- Job: at each end of a moving carriage, lay a steel sealing strip back onto its profile. Datum: carriage centre, x outwards, heights from the screw's axis.
- Strip: 16.5 mm wide, top at 10.9 when flat. It starts to rise inwards at x = 27.5 on a radius of 35 mm.
- Profile: the flat strip lies in a recess 23 mm wide, whose edges stand at 12.5. Magnets under the strip hold it down.
- Carriage: two horns, ending at x = 28. At the carriage's centre their section is y 8.7 to 12.2 each side, heights 12.9 to 14.6; outwards every side draws in by 0.6 degrees, to y 9.0 to 11.9 and heights 13.2 to 14.3 at the end. Thicker bars end at x = 22.5.
- A cover, fitted afterwards, has its end wall from x = 28.4 to 29.5, with an opening 20.2 mm wide up to 15.5. Its ceiling is at 16.0 at x = 28.2 and rises inwards.
- The strip pushes up with an estimated 1.2 N, sliding at 180 mm/s for 5,000 km without grease.
- Needed: 6,000 a year.

A dry sliding part under 1.2 N suits acetal, which runs on steel with little friction or wear. It is injection-moulded along the travel direction, so its grooves need no slides.

The sole lies at 11.2, 0.3 mm above the flat strip, and curves up inwards on a 20 mm radius. The strip therefore meets a round surface and no edge.

Two side grooves slide onto the horns. Their lower faces bear on the undersides of the horns, and the other sides have 0.15 mm of play. The strip's push thus goes into metal and not into the cover.

The body is 22 mm wide and its top lies at 15.9, both beyond the cover's opening, and it ends 0.2 mm behind the cover's wall. Its lower part runs in the profile's recess with 0.5 mm to spare on each side. Only a nose of 19.8 mm shows outside. Once the cover is on, the piece can't slide off, and it needs no screw. A trough from above keeps the section thin.

The part in build123d (millimetres):

```python
"""Deflector."""

import functools
from build123d import *

LEAD_IN = 0.3
PLUS_X = (1, 0, 0)
MINUS_X = (-1, 0, 0)
WIDTH = 32
STRIP_SEAT = 10.8
STRIP_THICK = 0.1
TABLE_UNDER = 12.9
PAD_EDGES = (8.7, 13.9)
HORN_Y = 12.2
HORN_TOP = 14.6
HORN_PLAY = 0.15
CARRIAGE_DRAFT = 0.6
DEFLECTOR_X, DEFLECTOR_WIDTH, DEFLECTOR_TOP = (22.7, 29.8), 19.8, 15.3
DEFLECTOR_NECK, DEFLECTOR_BODY, DEFLECTOR_WALL, SOLE_RADIUS = 28.2, (22, 15.9), 1.6, 20  # behind the cover's end wall
DEFLECTOR_GAP = 0.3


def across(x):
    """The plane square to the axis at x."""
    return Plane.YZ.offset(x)


def outline(points, plane=Plane.XY, radius=0):
    """A polygon, rounded all round by radius, or at each point that has a radius as its third number."""
    with BuildSketch(plane) as sketch:
        with BuildLine():
            Polyline(*(point[:2] for point in points), close=True)
        make_face()
        if radius:
            fillet(sketch.vertices(), radius)
        for u, v, corner in (point for point in points if point[2:]):
            fillet(sketch.vertices().sort_by_distance((u, v, 0))[0], corner)
    return sketch.sketch


def both_sides(half):
    return [*half, *((-y, z) for y, z in reversed(half))]


def horns(play=0):
    """Their section at the carriage's centre; with play, that of the deflector's grooves, which bear on their undersides."""
    with BuildSketch(Plane.YZ) as section:
        with Locations(*((way * (PAD_EDGES[0] + HORN_Y) / 2, TABLE_UNDER) for way in (-1, 1))):
            Rectangle(HORN_Y - PAD_EDGES[0] + 2 * play, HORN_TOP - TABLE_UNDER + play, align=(Align.CENTER, Align.MIN))
    return section.sketch


@functools.cache
def make_deflector():
    """Lays the strip back onto the profile at one end of the carriage. It slides onto the horns, which take the strip's push; the cover only keeps it there."""
    sole, (width, top) = STRIP_SEAT + STRIP_THICK + DEFLECTOR_GAP, DEFLECTOR_BODY
    neck, length = across(DEFLECTOR_NECK), DEFLECTOR_NECK - DEFLECTOR_X[0]
    with BuildPart() as deflector:
        extrude(outline(both_sides([(width / 2, sole), (width / 2, top)]), neck, 0.4), length, dir=MINUS_X, taper=1)
        with BuildSketch(Plane.XZ):
            with Locations((DEFLECTOR_NECK, sole + SOLE_RADIUS)):
                Circle(SOLE_RADIUS)
        extrude(amount=WIDTH, both=True, mode=Mode.INTERSECT)
        extrude(horns(HORN_PLAY), DEFLECTOR_NECK, taper=CARRIAGE_DRAFT, mode=Mode.SUBTRACT)
        inside = PAD_EDGES[0] - DEFLECTOR_WALL
        extrude(outline(both_sides([(inside, sole + 2), (inside, top + 2)]), neck, 0.6), length, dir=MINUS_X, taper=-1, mode=Mode.SUBTRACT)
        # The nose that shows in the cover's end
        extrude(outline(both_sides([(DEFLECTOR_WIDTH / 2, sole), (DEFLECTOR_WIDTH / 2, DEFLECTOR_TOP)]), neck, 0.6), DEFLECTOR_X[1] - DEFLECTOR_NECK, dir=PLUS_X, taper=3)
        chamfer(deflector.faces().sort_by(Axis.X)[-1].edges(), LEAD_IN)
    return deflector.part


result = make_deflector()
```
